- Yearly need: 300.
- Clamps the front bearings of a grinding spindle in its quill, and keeps abrasive mist out with air.
- Datum: the quill's front face; depths run inward, in mm.
- Quill: thread M20 x 0.75 to 9.5, a 20.2 groove from 9.5 to 11, then a 19 bore. The cap mustn't stand out of the front face.
- Bearing at 13.5: outer ring 19 outside and 16.7 inside at that face. Its inner ring and balls turn and mustn't be touched.
- A 13 mm shaft turns through the cap at 22,990 rpm. Its collet nut, 16 across, reaches nearly 5 deep.
- About 9 litres of air a minute arrive in the groove and must leave at the front, round the shaft.
- Tightened from the front with a hand key.

The cap must not touch anything that turns, so the air has to do the sealing. I leave 0.25 mm round the 13 mm shaft, an opening of about 10 mm². Nine litres a minute then flow out at some 14 m/s against the mist.

Four 1.5 mm jets lead the air from the quill's groove into the inner of two ring grooves, 15.5 mm across. From there it crosses two lands on its way to the nose. In front, a recess 16.5 mm across and 5 mm deep clears the collet nut.

The rear face lies 13.5 mm deep and presses only on the outer ring. A 1 mm recess keeps it off the inner ring and balls. This face is ground, as any tilt would pass into the bearings.

The cap is turned from 42CrMo4 and blackened. A slot across the front, 3 mm wide and 1.5 mm deep, takes the key without adding length.

The part in build123d (millimetres):

```python
"""Nose cap."""

from build123d import *

FRONT_BEARING = (10, 19, 5, 2.4)  # 71800 C, a matched pair back to back, which locates the shaft both ways
CAP_D, CAP_L, CAP_THREAD = 20, 13.5, 8.5  # ring nut M20 x 0.75
CAP_RECESS, CAP_RECESS_L, CAP_GAP = 16.5, 5, 0.25  # room for the collet nut, and the air seal
CAP_SLOT_W, CAP_SLOT_L = 3, 1.5
LABYRINTH, LABYRINTH_D, LABYRINTH_W, CAP_RIM = (6.5, 9.5), 15.5, 1.5, 1
JETS, JET_D, JET_Z = 4, 1.5, LABYRINTH[1] + LABYRINTH_W / 2  # the sealing air enters the inner groove
SLIP = 0.03
NOSE_D = 13
UP = (Align.CENTER, Align.CENTER, Align.MIN)


def half_section(*points):
    """Sketch for a revolve about z, from (diameter, z) corners."""
    with BuildSketch(Plane.XZ) as section:
        Polygon(*[(d / 2, z) for d, z in points], align=None)
    return section.sketch


CAP_PILOT, CAP_BORE = FRONT_BEARING[1] - 2 * SLIP, NOSE_D + 2 * CAP_GAP

with BuildPart() as cap:
    revolve(half_section(
        (CAP_RECESS, 0), (CAP_D, 0), (CAP_D, CAP_THREAD - 0.5), (CAP_PILOT, CAP_THREAD), (CAP_PILOT, CAP_L),
        (CAP_RECESS, CAP_L), (CAP_RECESS, CAP_L - CAP_RIM), (CAP_BORE, CAP_L - CAP_RIM), (CAP_BORE, CAP_RECESS_L), (CAP_RECESS, CAP_RECESS_L),
    ), Axis.Z)
    with Locations(*[(0, 0, z) for z in LABYRINTH]):
        Cylinder(LABYRINTH_D / 2, LABYRINTH_W, align=UP, mode=Mode.SUBTRACT)
    with Locations((0, 0, JET_Z)), PolarLocations(CAP_PILOT / 2, JETS):
        Cylinder(JET_D / 2, CAP_PILOT - CAP_BORE, rotation=(0, 90, 0), mode=Mode.SUBTRACT)
    Box(CAP_D, CAP_SLOT_W, CAP_SLOT_L, align=UP, mode=Mode.SUBTRACT)

result = cap.part
```
